When a 761 kg tracked vehicle grounds on rubble, this replaceable plate takes the scraping and up to 7.5 kN in place of the hull's welded floor. The floor is flat, 560 mm wide and 1,024 mm long over its end frames, with foam joints just beyond both ends. From its centre, blind M5 threads 17 mm deep are at (±160, ±268) and at x = −200, 0 and 200 on the lines y = ±507. Nothing may hang below the plate to catch on stones, and it may weigh no more than 10 kg. The plate works in mud and standing water. Thirty are needed a year, plus spares.

The floor backs the plate over nearly its whole area, so it has to resist wear and dents more than bending. A 5 mm sheet of 5052 weighs 0.56 × 1.038 × 0.005 × 2,680 = 7.8 kg. The same plate in steel would weigh about 23 kg, well over the limit.

It is a flat laser-cut blank, 560 × 1,038 mm, with its edges broken afterwards. The length carries it 7 mm past each end frame, so it covers the foam joints there from below.

Ten M5 screws hold it. Their 90° countersinks are 11.4 mm across and about 3 mm deep, which sinks the heads flush and leaves 2 mm of plate under the cone. A worn plate comes off from below without opening the hull, because every screw ends in a blind thread.

CAD program (FreeCAD, mm):

```python
"""Skid plate, drawn upside down: its face at z = 0 lies against the hull's floor, and the countersunk face points to the ground."""

import FreeCAD as App
import Part
from FreeCAD import Vector

WHEELBASE = 780
MID = WHEELBASE / 2
HALF_WIDTH = 280
OVERHANG, FRAME_T = 112, 10
SHELL = MID + OVERHANG
SKID_T = 5
SKID_X, SKID_BOSSES = (-200, 0, 200), [(s * 160, e * 268) for s in (1, -1) for e in (1, -1)]  # all its screws end in blind holes
SKID_SCREWS = SKID_BOSSES + [(x, e * (SHELL + FRAME_T / 2)) for x in SKID_X for e in (1, -1)]
CLEARANCE = {3: 3.4, 4: 4.5, 5: 5.5, 6: 6.6, 8: 9, 10: 11}

half_length = SHELL + FRAME_T + 7
plate = Part.makeBox(2 * HALF_WIDTH, 2 * half_length, SKID_T, Vector(-HALF_WIDTH, -half_length, 0))
corners = [e for e in plate.Edges if e.BoundBox.ZLength > SKID_T / 2]
plate = plate.makeFillet(3, corners)

for x, y in SKID_SCREWS:
    hole = Part.makeCylinder(CLEARANCE[5] / 2, SKID_T + 2, Vector(x, y, -1))
    countersink = Part.makeCone(5.7, 0, 5.7, Vector(x, y, SKID_T), Vector(0, 0, -1))  # 90 degrees
    plate = plate.cut(hole).cut(countersink)

result = plate
Part.show(result)
```
